The lower wall of a sealed power device's cap: it connects a base ring to a thin metal cuff under the ceramic. Heights are from its lower face.

- Base ring: steel, 40.5 mm across, with a raised weld ridge at 39 mm diameter. This joint is made last, with one electric pulse.
- Inside: a steel tube, 34.5 mm across, reaching height 14.7.
- Cuff: 36.7 mm bore, open edge down at height 13.1, ceiling at 15.5. It slips over this part and needs about 1 mm of overlap for a gas-tight joint.
- A 41 mm ring spanner must pass over everything.
- Holds dry nitrogen for ten years in damp air.
- Make 20,000 a year.

A thin round wall with a flange is a drawn part. DC01 is soft enough to draw, and it welds to the steel ring. The piece is blanked, drawn in two steps to a cup, trimmed to height, which cuts off the closed end, and nickel-plated after brazing.

The sheet is 0.5 mm thick. The wall is 36.5 mm outside, which gives the cuff 0.2 mm of play for braze, and 35.5 mm inside, which clears the inner tube by 0.5 mm all round.

The flange ends at 40.5 mm, level with the ring and inside the spanner. An inner bend radius of 0.5 mm keeps it flat from 37.5 mm outward, so the ridge at 39 mm meets the middle of the flat. The height of 14.2 mm gives 1.1 mm of overlap and stays clear of the cuff's ceiling.

CAD program (FreeCAD, mm):

```python
"""Skirt."""

import math

import FreeCAD as App
import Part
from FreeCAD import Vector

HEX_H = 8
FLANGE_D = 40.5
RING_T = 1.5
RIDGE_H = 0.3
SKIRT_D, SKIRT_T, SKIRT_R = 36.5, 0.5, 0.5
CUFF_H = 2.8
CUFF_LAP = 1.1
CERAMIC_Z = 25.7
RETAINER_Z = HEX_H + RING_T
FLANGE_Z = RETAINER_Z + RIDGE_H
SKIRT_H = CERAMIC_Z - CUFF_H + CUFF_LAP - FLANGE_Z
SKIRT_MID = (SKIRT_D - SKIRT_T) / 2
SKIRT_LINE = [(SKIRT_MID, SKIRT_H), (SKIRT_MID, SKIRT_T / 2), (FLANGE_D / 2, SKIRT_T / 2)]
SKIRT_RADIUS = SKIRT_R + SKIRT_T / 2
corners = SKIRT_LINE
thickness = SKIRT_T
radius = SKIRT_RADIUS

(wall_x, top_z), (_, flange_z), (rim_x, _) = corners
bend_x, bend_z = wall_x + radius, flange_z + radius  # centre of the bend


def bend_points(r):
    """Start, middle and end of the bend at radius r, from wall to flange."""
    d = r * math.sqrt(0.5)
    return (
        Vector(bend_x - r, 0, bend_z),
        Vector(bend_x - d, 0, bend_z - d),
        Vector(bend_x, 0, bend_z - r),
    )


a1, a2, a3 = bend_points(radius + thickness / 2)
b1, b2, b3 = bend_points(radius - thickness / 2)
rim_low = Vector(rim_x, 0, a3.z)
rim_high = Vector(rim_x, 0, b3.z)
top_in = Vector(a1.x, 0, top_z)
top_out = Vector(b1.x, 0, top_z)

profile = Part.Wire([
    Part.makeLine(top_in, a1),
    Part.Arc(a1, a2, a3).toShape(),
    Part.makeLine(a3, rim_low),
    Part.makeLine(rim_low, rim_high),
    Part.makeLine(rim_high, b3),
    Part.Arc(b3, b2, b1).toShape(),
    Part.makeLine(b1, top_out),
    Part.makeLine(top_out, top_in),
])
shell = Part.Face(profile).revolve(Vector(0, 0, 0), Vector(0, 0, 1), 360)

result = shell
Part.show(result)
```
